Base for the rear of a lift-off sprayer on a greenhouse vehicle; 30 a year. It lies flat on the deck. Datum: vehicle's centre; x left, y aft, mm.

- Deck: M8 threads at (±200, 215); rear edge y 366, half-width 281, corners R42.
- Mast: 80 square at (0, 250), M8 threads in its foot at ±20 each way. Its side brackets take M6 at x ±68, y 230 and 270.
- Tank tray, M5: x ±60, ±180 at y 183; x 0, ±238 at y 140. Its corners at (±263, 206) hang 5 low, 40 along each side.
- Pump, M5: (195 ±30, 314 ±43).
- Valves, M5: x ±272, y 237 and 257.
- Strainer, cock, splitter, M5: ±(20, 21) from (32, 336), (−60, 336), (−205, 326).
- Four cable plugs, 22 across, rise at (−115 ±16, 266 ±16).

Leaning on the mast brings 125 N·m sideways. Wet, chemicals; two people lift it.

Nearly everything bolts down from above, and the underside must lie flat on the deck, so there is no room for nuts. The plate itself has to hold the threads. At 8 mm it gives M5 and M6 full-depth threads, and the mast's M8 screws sink in from below with 3.5 mm left under their heads.

Aluminium 5052 keeps the lift light and stands the wet without a coat. The outline is laser cut, its edges are deburred for the hands that carry it, then the holes are tapped.

Notches clear the tray's low corners. A 64 mm square opening leaves about 5 mm round the plugs, and two 170 × 30 slots save weight under the tray.

Leaning puts 125 / 0.4 = 313 N on a deck screw. At the plug opening's inner end 147 mm of width remains, 107 mm from that screw: 33.5 N·m on 1,568 mm³ is 21 MPa.

The model, in CadQuery:

```python
"""Mast plate. Carries the tray's rear, the mast, the pump and the valves; origin on the deck, at the vehicle's centre."""

import cadquery as cq

SIDES = (1, -1)
CLEAR = {3: 3.4, 4: 4.5, 5: 5.5, 6: 6.6, 8: 9.0}
SINK = 2.24  # head of ISO 10642 over its thread


def four(x, y):
    return [(s * x, t * y) for s in SIDES for t in SIDES]


DECK_W, DECK_L, DECK_R = 562, 732, 42
CROSS_Y = (-65, 215)
STRINGER_X = 137.5
MODULE_X = 200
MODULE_FRONT_Y = -150
HATCH_SCREWS = [(s * MODULE_X, y) for y in CROSS_Y for s in SIDES]
MODULE_SCREWS = [(s * STRINGER_X, MODULE_FRONT_Y) for s in SIDES] + HATCH_SCREWS[2:]  # ahead of the tanks and behind them
SOCKETS_AT = (-115, 266)
SOCKET_PITCH = 32
TANK_W = 252
TANK_L = 320
TANK_X, TANK_Y = 131, 40
PLATE_T = 8
TRAY_W, TRAY_L = 2 * TANK_X + TANK_W + 12, TANK_L + 12
LONG_SCREW_X = (-180, -60, 60, 180)
LONG_SCREW_IN = 23
SHORT_SCREW_Y = 100
SHORT_SCREW_IN = 25
CORNER_LEG = 40
FOOT_W = 496
MAST_PLATE_Y, MAST_PLATE_W = (125, DECK_L / 2), 576
TRAY_SCREWS = {
    t: [(x, TANK_Y + t * (TRAY_L / 2 - LONG_SCREW_IN)) for x in LONG_SCREW_X]
    + [(x, TANK_Y + t * SHORT_SCREW_Y) for x in (TRAY_W / 2 - SHORT_SCREW_IN, 0, SHORT_SCREW_IN - TRAY_W / 2)]
    for t in SIDES
}
MAST = 80
MAST_Y = 250
SLOT_X = 20
MAST_FACE = MAST_Y - MAST / 2
GUSSET_SCREW_X = 28
PUMP_AT = (195, 314)
PUMP_FEET = four(30, 43)
VALVE_AT = (272, 249)
VALVE_FOOT_SCREWS = [(0, -12), (0, 8)]
STRAINER_AT = (32, 336)
COCK_AT = (-60, 336)
FITTING_SCREW = (20, 21)
SPLITTER_AT = (-205, 326)
GUSSET_FEET = [(s * (MAST / 2 + GUSSET_SCREW_X), MAST_Y + t * SLOT_X) for s in SIDES for t in SIDES]
PUMP_SCREWS = [(PUMP_AT[0] + x, PUMP_AT[1] + y) for x, y in PUMP_FEET]
VALVE_FEET = [(s * VALVE_AT[0] + x, VALVE_AT[1] + y) for s in SIDES for x, y in VALVE_FOOT_SCREWS]
FITTING_SCREWS = [
    (x + s * FITTING_SCREW[0], y + s * FITTING_SCREW[1]) for x, y in (STRAINER_AT, COCK_AT, SPLITTER_AT) for s in SIDES
]

front, back = MAST_PLATE_Y
notch = TRAY_W / 2 - CORNER_LEG - 5  # for the corner plate
half = [
    (FOOT_W / 2, front),
    (FOOT_W / 2, MAST_FACE - 13),
    (notch, MAST_FACE - 13),
    (notch, MAST_FACE + 2),
    (MAST_PLATE_W / 2, MAST_FACE + 2),
    (MAST_PLATE_W / 2, MAST_Y + SLOT_X),
    (DECK_W / 2, MAST_Y + 2 * SLOT_X),
    (DECK_W / 2, back),
]
plate = (
    cq.Workplane("XY")
    .polyline(half + [(-x, y) for x, y in half[::-1]])
    .close()
    .extrude(PLATE_T)
    .edges("|Z and (not >Y)")
    .fillet(6)
    .edges("|Z and >Y")
    .fillet(DECK_R)
)

sockets = (
    cq.Workplane("XY")
    .center(*SOCKETS_AT)
    .rect(2 * SOCKET_PITCH, 2 * SOCKET_PITCH)
    .extrude(PLATE_T)
    .edges("|Z")
    .fillet(10)
)
slots = cq.Workplane("XY").pushPoints([(s * 120, front + 28) for s in SIDES]).slot2D(170, 30).extrude(PLATE_T)
plate = plate.cut(sockets).cut(slots)

# clearance holes for the module, then M5 and M6 threads at their nominal diameter
plate = (
    plate.faces(">Z")
    .workplane(origin=(0, 0, 0))
    .pushPoints(MODULE_SCREWS[2:])
    .hole(CLEAR[8])
    .pushPoints(TRAY_SCREWS[1] + PUMP_SCREWS + VALVE_FEET + FITTING_SCREWS)
    .hole(5)
    .pushPoints(GUSSET_FEET)
    .hole(6)
)

# the mast's screws, sunk from below
plate = (
    plate.faces("<Z")
    .workplane(origin=(0, MAST_Y, 0))
    .rarray(2 * SLOT_X, 2 * SLOT_X, 2, 2)
    .cskHole(CLEAR[8], round(SINK * 8, 1), 90)
)

result = plate
```
